Up to six thin wires come up the middle of a hollow robot joint and twist by ±360° as it turns. Their plugs sit on a circuit board nearby, and neither twist nor pull may reach them. Design the piece that holds the wires still just above the joint.

Datum: z = 0 at the tops of two M3 board pillars, which stand at x = 35.4, y = ±35.4 from the joint axis. A second pair of pillars, 5.5 mm hexagons, screws down on top of the piece there. The wires form a bundle 3.6 mm thick on the axis, and will be held by a cable tie about 11 mm up. An encoder hub turns just below, its top at z = −1.9 out to a radius of 17.5 mm. A cover lies 23 mm above zero. Live terminals are close by, so the piece must insulate. Numbers: 12,000 a year.

Live terminals rule out bare metal, and the piece must not sag onto the encoder 1.9 mm below. So I mould it in PA6 with 30% glass, which is stiff and insulates.

Two flat arms, 7 mm wide and 2 mm thick, run from the pillars to a pad beside the axis. Their underside is flat, so the whole 1.9 mm stays free. The arm ends cover the 5.5 mm pillars, which clamp them through 3.2 mm holes.

From the pad rises a post, 2.4 × 4.5 mm at its foot. Its face stands 1.8 mm from the axis, just where the bundle's side lies, so the tie draws the wires against it without bending them off centre. The post is 13 mm high. The tie has 4 mm of post above it, and the top at z = 15 stays 8 mm under the cover. The post tapers by 1° to leave the mould.

CAD program (CadQuery, mm):

```python
"""Large wire bridge. Stands over the output encoder. The wires from the hollow shaft are tied to its post, so that their twist and pull stop short of the plugs."""

import math
import cadquery as cq

posts, post_r = (45, 135, 225, 315), 50
bundle_r = 1.8
BRIDGE = 2
BRIDGE_ARM = 7
BRIDGE_POST = 13
bridge_posts = (posts[0], posts[-1])


def polar(r, degrees):
    return (r * math.cos(math.radians(degrees)), r * math.sin(math.radians(degrees)))


ends = [polar(post_r, a) for a in bridge_posts]
middle = bundle_r + BRIDGE_ARM / 2 + 1

bridge = (
    cq.Workplane("XY", origin=(bundle_r + BRIDGE_ARM / 2, 0, 0))
    .box(BRIDGE_ARM, BRIDGE_ARM, BRIDGE, centered=(True, True, False))
    .edges("|Z")
    .fillet(1)
)
for x, y in ends:
    length = math.hypot(x - middle, y)
    angle = math.degrees(math.atan2(y, x - middle))
    arm = (
        cq.Workplane("XY")
        .center((middle + x) / 2, y / 2)
        .slot2D(length + BRIDGE_ARM, BRIDGE_ARM, angle)
        .extrude(BRIDGE)
    )
    bridge = bridge.union(arm)
bridge = bridge.cut(cq.Workplane("XY").pushPoints(ends).circle(1.6).extrude(BRIDGE))

post_section = cq.Sketch().rect(BRIDGE + 0.4, BRIDGE_ARM - 2.5).vertices().fillet(0.8)
post = (
    cq.Workplane("XY", origin=(bundle_r + (BRIDGE + 0.4) / 2, 0, BRIDGE))
    .placeSketch(post_section)
    .extrude(BRIDGE_POST, taper=1)
)

result = bridge.union(post)
```
